- Gives the screws of a door latch something to hold, inside the edge of a hollow steel door.
- The door's skin is 1.5 mm thick. The space behind it is 51 mm wide.
- Four M6 screws come through the skin on a rectangle of 22 × 52 mm, the longer side upright. Datum: its centre. They reach 9 mm past the skin's outer face.
- Load: up to 80 N at the end of the latch's handle, 175 mm below the datum and 43 mm out from the skin.
- The part is fixed before the door is painted and cannot be reached afterwards.
- Indoors, near 60 °C.
- 500 a year.

In the skin alone an M6 screw would find one and a half turns of thread. A 6 mm plate behind it gives six turns, and the screws still come through by 1.5 mm.

The handle twists the latch with 80 × 175 = 14,000 N·mm. The screws stand 28 mm from the centre, so each takes about 14,000 / (4 × 28) = 125 N sideways, plus 20 N of direct load. The 43 mm overhang adds a pull of about 80 × 43 / (2 × 22) = 78 N on two of them. That is little for M6, but the thin skin needs it spread out. The plate therefore measures 48 × 84 mm, which nearly fills the 51 mm space and reaches 16 mm beyond the upper and lower screws.

Mild steel S235 welds to the skin and is painted with it. The blank is laser-cut with R3 corners, then drilled and tapped. Threads cut in the plate itself leave no loose nuts behind a closed door.

CAD program (FreeCAD, mm):

```python
"""Nut plate."""

import FreeCAD as App
import Part
from FreeCAD import Vector

NUT_PLATE = (48, 84, 6)
LEAF_SCREWS = (22, 52)


def grid(width, height, centre=(0, 0)):
    """The four corners of a rectangle."""
    return [(centre[0] + a * width / 2, centre[1] + b * height / 2) for b in (-1, 1) for a in (-1, 1)]


def nut_plate(width):
    plate = Part.makeBox(width, NUT_PLATE[1], NUT_PLATE[2], Vector(-width / 2, -NUT_PLATE[1] / 2, 0))
    corners = [e for e in plate.Edges if abs(e.tangentAt(e.FirstParameter).z) > 0.99]
    plate = plate.makeFillet(3, corners)
    holes = [Part.makeCylinder(6 / 2, NUT_PLATE[2] + 2, Vector(x, y, -1)) for x, y in grid(*LEAF_SCREWS)]
    return plate.cut(holes)


result = nut_plate(NUT_PLATE[0])
Part.show(result)
```
